Each leg of a toy robot is rocked by an upright lever, and I'd like you to design it. Heights are from its pivot, a fixed 3 mm steel rod at the hip.

- +20: a 4 mm crank pin circles at 3 mm radius and rocks the lever 8.6° each way.
- +51: the lever moves a 3.8 mm ball fore and aft to swing the arm. The ball drops in from above during assembly and rides up by 1.2.
- −67: the foot hangs on a 2 mm pin.
- −24 and −46: the leg shell's 2.6 mm pegs enter from the outer side. At −56 the shell can support both faces.

Between +7 and +28 the room is 3.5 thick in the middle, but the body's wall curves in on the outer side and leaves less toward the lever's edges.

Loads: 37 N at the crank pin with a foot held in mid-stroke, 25 N fore and aft at the foot's pin, and side knocks on the foot. 200,000 a year.

The push at the foot rules: 25 × 67 = 1,675 N mm at the hip. I make the lever 15 mm wide there and 3 mm thick. Less the 3.15 mm bore, its section modulus is 111 mm³, so it sees 15 MPa. ABS bears that, and is cheaper than a stamped lever with bushes. It also bonds to the leg shell's pegs.

Side knocks bend it the thin way, so below the hip it grows to 4.4 mm on the outer side, where there is room. Beside the crank the outer edges are bevelled at 18°, which takes off about 1 mm and clears the body's wall.

The crank pin runs in an upright slot, 4.2 mm wide, with room for its 3 mm rise and fall. The top is an open fork, 4 mm wide, with a flared mouth. The ball drops in and can ride up. All holes go straight through, so a simple two-part mould makes it.

The part in FreeCAD (millimetres):

```python
"""Drive strut. Wide at the hip, which takes the moment of both legs pushed one way, and thick toward the ankle, which takes knocks from the side.

It is drawn lying flat: the hip's pivot is at the origin, heights run along Y, and the outer side faces +Z."""

import math
import FreeCAD as App
import Part
from FreeCAD import Vector

RIB_DRAFT = 0.6
FAR = 60  # beyond the strut's top
STRUT_LENGTH = 67
CRANK_RISE, CRANK_THROW, CRANK_PIN_D = 20, 3, 4
PEG_D = 2.6
GLUE = 0.06
SHAFT_D = 2
ROD_D = 3
RUN = 0.15
STRUT_THICK = 3
STRUT_PEGS = [(0, -24), (0, -46)]
STRUT_EDGE = [(3.8, -STRUT_LENGTH), (4.7, -56), (7.5, -4), (7.5, 4), (6.3, CRANK_RISE - 4), (6.3, CRANK_RISE + 6)]
SHIN, SHIN_RAMP = 1.4, (-18, -8)  # below the hip the drive strut is so much thicker on its outer side
BEVEL_FROM, BEVEL_ANGLE, BEVEL_SPAN = 3.3, 18, (7, CRANK_RISE + 8)  # above it, its outer edges are bevelled to swing clear of the pelvis's wall
ROCKER_RISE = 51
BALL_D = 3.8
FORK_HALF, FORK_TOP = 5, ROCKER_RISE + 3.6  # the drive strut ends in a fork, in which the rocker's ball rides up by 1.2


def sin(angle):
    return math.sin(math.radians(angle))


def cos(angle):
    return math.cos(math.radians(angle))


def tan(angle):
    return math.tan(math.radians(angle))


def polar(radius, angle, centre=(0, 0)):
    return (centre[0] + radius * cos(angle), centre[1] + radius * sin(angle))


def flipped(points):
    return [(-x, y) for x, y in reversed(points)]


def across(points):
    """A symmetric outline from its one side."""
    return [*points, *flipped(points)]


def polygon(points):
    """A flat face with the given corners."""
    return Part.Face(Part.makePolygon([*points, points[0]]))


def inset(points, distance):
    """A counterclockwise outline, moved inward by a distance on every side."""
    corners = [Vector(x, y, 0) for x, y in points]
    moved = []
    for i, corner in enumerate(corners):
        a = (corner - corners[i - 1]).normalize()
        b = (corners[(i + 1) % len(corners)] - corner).normalize()
        scale = distance / (1 + a.dot(b))
        moved.append((corner.x - (a.y + b.y) * scale, corner.y + (a.x + b.x) * scale))
    return moved


def slab(points, z0, z1, draft=0):
    """A counterclockwise outline that narrows by its draft from z0 to z1."""
    low = [Vector(x, y, z0) for x, y in points]
    high = [Vector(x, y, z1) for x, y in inset(points, (z1 - z0) * tan(draft))]
    faces = [polygon(low), polygon(high)]
    for i in range(len(points)):
        faces.append(polygon([low[i - 1], low[i], high[i], high[i - 1]]))
    return Part.makeSolid(Part.makeShell(faces))


def post(at, z0, z1, d, draft=0):
    """A round post along Z, d across at z0, that widens by its draft toward z1."""
    height = z1 - z0
    return Part.makeCone(d / 2, d / 2 + height * tan(draft), height, Vector(*at, z0))


def hole(at, d, depth):
    """A round cutter along Z, that reaches as deep to both sides of the XY plane."""
    return Part.makeCylinder(d / 2, 2 * depth, Vector(*at, -depth))


def slot(y, length, d, depth):
    """A slot's cutter along Y, with length between the centres of its ends."""
    r, y0, y1 = d / 2, y - length / 2, y + length / 2
    outline = Part.Wire([
        Part.LineSegment(Vector(r, y0, -depth), Vector(r, y1, -depth)).toShape(),
        Part.Arc(Vector(r, y1, -depth), Vector(0, y1 + r, -depth), Vector(-r, y1, -depth)).toShape(),
        Part.LineSegment(Vector(-r, y1, -depth), Vector(-r, y0, -depth)).toShape(),
        Part.Arc(Vector(-r, y0, -depth), Vector(0, y0 - r, -depth), Vector(r, y0, -depth)).toShape(),
    ])
    return Part.Face(outline).extrude(Vector(0, 0, 2 * depth))


face, eye, (low, high) = STRUT_THICK / 2, STRUT_EDGE[0][0], SHIN_RAMP
part = slab(across([*STRUT_EDGE, (FORK_HALF, ROCKER_RISE - 8), (FORK_HALF, FORK_TOP - 1), (FORK_HALF - 1, FORK_TOP)]), -face, face + SHIN, RIB_DRAFT)
part = part.fuse(post((0, -STRUT_LENGTH), -face, face + SHIN, 2 * eye + 0.1, -RIB_DRAFT)).removeSplitter()

ramp = [(low, face + SHIN), (high, face), (FAR, face), (FAR, FAR), (low, FAR)]
part = part.cut(polygon([Vector(-10, y, z) for y, z in ramp]).extrude(Vector(20, 0, 0)))

bevel = [(BEVEL_FROM, face), polar(10, -BEVEL_ANGLE, (BEVEL_FROM, face)), (BEVEL_FROM + 10, face)]
for side in (bevel, flipped(bevel)):
    profile = polygon([Vector(x, BEVEL_SPAN[0], z) for x, z in side])
    part = part.cut(profile.extrude(Vector(0, BEVEL_SPAN[1] - BEVEL_SPAN[0], 0)))

depth = STRUT_THICK + SHIN
lead = BALL_D / 2 + 0.9
cutters = [
    hole((0, -STRUT_LENGTH), SHAFT_D + RUN, depth),
    hole((0, 0), ROD_D + RUN, depth),
    *[hole(at, PEG_D + GLUE, depth) for at in STRUT_PEGS],
    slot(CRANK_RISE, 2 * CRANK_THROW + 0.6, CRANK_PIN_D + 0.2, depth),
    slot(FORK_TOP, 2 * (FORK_TOP - ROCKER_RISE + 0.8), BALL_D + 0.2, depth),
    polygon([
        Vector(0, FORK_TOP - lead, -depth),
        Vector(2 * lead, FORK_TOP + lead, -depth),
        Vector(-2 * lead, FORK_TOP + lead, -depth),
    ]).extrude(Vector(0, 0, 2 * depth)),  # the fork's lead-in
]
for cutter in cutters:
    part = part.cut(cutter)

result = part.removeSplitter()
Part.show(result)
```
